This piece joins motor, screw bearings and rail of a small indoor axis. Datum: rail end x = 0, motor toward −x; rail base z = 0; screw axis y = 0, z = 13.

- Rail: M2.5 threads at y = ±16.9, z = 3.2 and 9.6. Two 2 mm dowels at y = ±11.5, z = 2.6 stand out 3 mm; leave 0.1 mm each way for centring.
- Bearing pair: 13 mm outside, x = −8.6 to −0.6; touch it only outside 10.6 mm diameter.
- Bearing retainer: M2.5 screws at y = ±7.5, z = 18 and y = ±8.9, z = 10.9. Tightened to 0.25 N m, they press the bearings' outer rings toward −x.
- On the screw: a 10.2 mm spacer, then from x = −13 a 16 mm lock nut and a coupling up to 19 mm.
- Motor adaptor at x = −49: 20 mm pilot, four M3 on a 29 mm circle, 30° off horizontal.

Thrust reaches 905 N. Customers add switches and a cover with M2.5 screws. Stay within 45 mm width and z = 0 to 33. 12,000 a year.

Thrust goes from the bearings straight into the rail, so only the end wall has to be strong for it. The flange carries just the motor, and I can open up everything between.

The wall is 10 mm thick. Its 13 mm bore is 8.6 deep and leaves a 1.4 mm shoulder, open to 10.6 mm. The retainer's four screws press the bearings on it with about 4 x 0.25 / (0.2 x 0.0025) = 2,000 N. With the thrust on top, that shoulder sees at most (2,000 + 905) / (π x 13 x 1.4) = 51 MPa in shear, and 6061-T6 yields at about 160 MPa. The flange is 12 mm thick, with the 20 mm pilot bored on to the wall as room for the coupling.

Side windows 27 mm long let the rail screws in, and 3.4 mm holes through the flange let the key reach them. A hatch on top opens onto the coupling. The dowel holes are 2.2 mm, which gives the 0.1 mm of float.

Walls this heavy don't die cast sound, and solid bar would be mostly chips. At 12,000 a year I forge the blank in 6061-T6, mill it all over and anodise it black.

CAD program (FreeCAD, mm):

```python
"""Motor bracket. Holds the fixed bearings, houses the coupling and takes the motor's adaptor plate."""

import math
import FreeCAD as App
import Part
from FreeCAD import Vector

AXIS_Z = 13  # height of the screw
LEAD_IN, THREAD_LEAD_IN = 0.3, 0.2  # chamfers at bores and the pilot, and at tapped holes
PITCH = {2: 0.4, 2.5: 0.45, 3: 0.5}  # coarse threads
CLEAR = {2: 2.2, 2.5: 2.9, 3: 3.4}  # their clearance holes
UNDER_TAP = 2.5  # pitches of drilled hole under a blind thread
END_SCREW_Y, END_SCREW_ZS = 16.9, (3.2, 9.6)  # the rail's M2.5 threads
DOWEL_Y = 11.5
DOWEL_Z = 2.6
DOWEL_SLIP_D, DOWEL_SLIP_DEPTH = 2.2, 3.5  # the dowels carry and clock the housings, and leave them 0.1 each way to centre on the screw
SHOULDER_X = -0.6
BEARING_OD = 13
BEARING_W = 4
ABUTMENT_D = 10.6  # clears the cage and bears on the outer ring only
HOUSING_W, HOUSING_Z0, HOUSING_TOP, HOUSING_BEVEL, EDGE_BREAK = 39.6, 0.5, 27, 0.5, 0.2
BRACKET_L, BRACKET_TOP, FLANGE_T, WALL_T = 49, 29.5, 12, 10
WINDOW_TOP, WINDOW_R, TROUGH_W, TROUGH_TOP = 21.3, 3.2, 23, 10.2
HATCH_W, HATCH_END, HATCH_R = 28, -12.5, 3.2
PILOT_D = 20  # H8, for the motor's adaptor plate
MOTOR_PCD, MOTOR_HOLE_ANGLE, MOTOR_HOLE_DEPTH = 29, 30, 6  # four M3 for the adaptor plate
KEY_HOLE_D = 3.4  # the key reaches the rail screws through these
SWITCH_HOLE_Z, SWITCH_HOLE_DEPTH = 13.3, 4  # M2.5 for the switch rail
COVER_HOLE_DEPTH = 4
BRACKET_COVER_Y = 15
UPPER_SCREW = (7.5, 5)
LOWER_SCREW = (8.9, -2.1)  # y, and z from the screw's axis, as for the upper screws
RETAINER_SCREW_DEPTH = 6
WINDOW_X = (FLANGE_T - BRACKET_L, -WALL_T)
SEAT_END = SHOULDER_X - 2 * BEARING_W
END_SCREWS = [(side * END_SCREW_Y, z) for side in (-1, 1) for z in END_SCREW_ZS]
DOWELS = [(side * DOWEL_Y, DOWEL_Z) for side in (-1, 1)]
RETAINER_HOLES = [(side * y, z) for y, z in (UPPER_SCREW, LOWER_SCREW) for side in (-1, 1)]
MOTOR_HOLES = [(a * MOTOR_PCD / 2 * math.cos(math.radians(MOTOR_HOLE_ANGLE)), AXIS_Z + b * MOTOR_PCD / 2 * math.sin(math.radians(MOTOR_HOLE_ANGLE))) for a in (-1, 1) for b in (-1, 1)]
TOL = 1e-4


def bore(d, depth, at, into):
    """A chamfered hole that starts at a point of a face and goes along into."""
    lead_in = Part.makeCone(d / 2 + LEAD_IN, d / 2, LEAD_IN, at, into)
    return Part.makeCylinder(d / 2, depth, at, into).fuse(lead_in)


def tapped(d, depth, at, into):
    """A blind tapped hole that goes along into, with the drilled length under its thread."""
    core, floor = d - PITCH[d], depth + UNDER_TAP * PITCH[d]
    lead_in = Part.makeCone(d / 2 + THREAD_LEAD_IN, d / 2, THREAD_LEAD_IN, at, into)
    thread = Part.makeCylinder(d / 2, depth, at, into).fuse(lead_in)
    return thread.fuse(Part.makeCylinder(core / 2, floor, at, into))


def bracket_outline():
    """The bracket seen from the side: (x, z). The step takes an optional cover."""
    b = HOUSING_BEVEL
    return [
        (-BRACKET_L + b, HOUSING_Z0),
        (-b, HOUSING_Z0),
        (0, HOUSING_Z0 + b),
        (0, HOUSING_TOP - b),
        (-b, HOUSING_TOP),
        (-WALL_T, HOUSING_TOP),
        (-WALL_T, BRACKET_TOP - b),
        (-WALL_T - b, BRACKET_TOP),
        (-BRACKET_L + b, BRACKET_TOP),
        (-BRACKET_L, BRACKET_TOP - b),
        (-BRACKET_L, HOUSING_Z0 + b),
    ]


x0, x1 = WINDOW_X
points = [Vector(x, -HOUSING_W / 2, z) for x, z in bracket_outline()]
bracket = Part.Face(Part.makePolygon(points + points[:1])).extrude(Vector(0, HOUSING_W, 0))

# right through, above the trough
window = Part.makeBox(x1 - x0, HOUSING_W, WINDOW_TOP - TROUGH_TOP, Vector(x0, -HOUSING_W / 2, TROUGH_TOP))
window = window.makeFillet(WINDOW_R, [e for e in window.Edges if abs(e.CenterOfMass.z - WINDOW_TOP) < TOL and abs(e.CenterOfMass.y) < TOL])
bracket = bracket.cut(window)
for y in (TROUGH_W / 2, -TROUGH_W / 2 - HOUSING_W):  # room for the rail screws
    bracket = bracket.cut(Part.makeBox(x1 - x0, HOUSING_W, TROUGH_TOP, Vector(x0, y, 0)))
bracket = bracket.removeSplitter()
bracket = bracket.makeChamfer(EDGE_BREAK, [e for e in bracket.Edges if abs(abs(e.CenterOfMass.y) - HOUSING_W / 2) < TOL])

# hatch over the coupling
hatch_z = WINDOW_TOP - WINDOW_R
hatch = Part.makeBox(HATCH_END - x0, HATCH_W, BRACKET_TOP - hatch_z, Vector(x0, -HATCH_W / 2, hatch_z))
hatch = hatch.makeFillet(HATCH_R, [e for e in hatch.Edges if e.BoundBox.ZLength > 1])
bracket = bracket.cut(hatch).removeSplitter()
hatch_edges = [
    e for e in bracket.Edges
    if abs(e.CenterOfMass.z - BRACKET_TOP) < TOL
    and abs(e.CenterOfMass.y) < HATCH_W / 2 + TOL
    and x0 - TOL < e.CenterOfMass.x < HATCH_END + TOL
]
bracket = bracket.makeChamfer(EDGE_BREAK, hatch_edges)

FORWARD, BACK, DOWN = Vector(1, 0, 0), Vector(-1, 0, 0), Vector(0, 0, -1)
holes = [
    bore(PILOT_D, BRACKET_L - WALL_T, Vector(-BRACKET_L, 0, AXIS_Z), FORWARD),  # the pilot runs on as the trough
    bore(BEARING_OD, -SEAT_END, Vector(0, 0, AXIS_Z), BACK),
    Part.makeCylinder(ABUTMENT_D / 2, WALL_T, Vector(0, 0, AXIS_Z), BACK),
]
holes += [tapped(2.5, RETAINER_SCREW_DEPTH, Vector(0, y, AXIS_Z + z), BACK) for y, z in RETAINER_HOLES]
holes += [Part.makeCylinder(CLEAR[2.5] / 2, WALL_T, Vector(0, y, z), BACK) for y, z in END_SCREWS]
holes += [bore(DOWEL_SLIP_D, DOWEL_SLIP_DEPTH, Vector(0, y, z), BACK) for y, z in DOWELS]
holes += [Part.makeCylinder(KEY_HOLE_D / 2, FLANGE_T, Vector(-BRACKET_L, y, z), FORWARD) for y, z in END_SCREWS]
holes += [tapped(3, MOTOR_HOLE_DEPTH, Vector(-BRACKET_L, y, z), FORWARD) for y, z in MOTOR_HOLES]
for side in (-1, 1):
    holes.append(tapped(2.5, SWITCH_HOLE_DEPTH, Vector(-WALL_T / 2, side * HOUSING_W / 2, SWITCH_HOLE_Z), Vector(0, -side, 0)))
    holes.append(tapped(2.5, COVER_HOLE_DEPTH, Vector(-WALL_T / 2, side * BRACKET_COVER_Y, HOUSING_TOP), DOWN))
for hole in holes:
    bracket = bracket.cut(hole)

result = bracket.removeSplitter()
Part.show(result)
```
